- Keeps the two cross shafts of a mower's deck lift turning together.
- Each shaft has a downward arm 65 mm long. The shafts, and so the arm ends, are 548 mm apart.
- A shoulder screw turns in a bush in each arm. Its M6 thread, 11 mm long, screws into this part from the arm's side.
- The arms swing 30° to either side of upright.
- Inboard of the arms there is 27 mm before the actuator's lever.
- Load: about 175 N of thrust in normal lifting. If the rear of the deck jams while rising, the thrust reaches 2.35 kN.
- Both shafts must stay level with each other, or the cut slopes.
- Grass, dust, rain; 30 a year.

Lifting pushes on this rod, so it must not buckle. I take a square bar shape in S235, 12 mm wide and 12 mm thick. Counting no help from the bushes, it buckles at π² × 210,000 × 1,728 / 548² = 11.9 kN, five times the jam load. But this limit is for a centred thrust, and this one enters about 11 mm to one side of the bar. In a jam the bar bows, which makes the bending 1.3 times as large: 2,350 × 11.25 × 1.3 / 288 = 119 MPa, about 136 MPa with the direct thrust, where S235 yields at 235 MPa. A bar 8 mm thick would be too weak for a jam. Centred, it would hold 3.5 kN, but with the thrust to one side its bending would reach 2,350 × 9.25 × 3.5 / 128 = 594 MPa, and it would start to bend for good at about 1.5 kN. At 12 mm the rod still clears the actuator's lever by about 14 mm. A jam still has to be tested.

The 12 mm also gives the M6 threads enough depth, so the screws need no nuts on the side facing the actuator. The eyes are 20 mm across to leave metal round the threads, and 10 mm radii blend them into the bar.

The outline is laser-cut. Both eyes are then drilled and tapped in one jig, because their distance decides whether front and rear hang level. The rod is powder-coated with its threads masked.

CAD program (build123d, mm):

```python
"""Tie rod."""

from build123d import *

TIE_T = 12  # the rod's thickness; at 8 it would yield if the deck jams
SHAFT_YS = (-260, -808)
LINK_EYE = 20
LINK_WAIST = 12
TIE_L = SHAFT_YS[0] - SHAFT_YS[1]
length = TIE_L

with BuildPart() as part:
    with BuildSketch() as outline:
        with Locations((length / 2, 0)):
            Rectangle(length, LINK_WAIST)
        with Locations((0, 0), (length, 0)):
            Circle(LINK_EYE / 2)
        fillet([v for v in outline.vertices() if abs(abs(v.Y) - LINK_WAIST / 2) < 0.01], 10)
        with Locations((0, 0), (length, 0)):
            Circle(3, mode=Mode.SUBTRACT)
    extrude(amount=TIE_T)

result = part.part
```
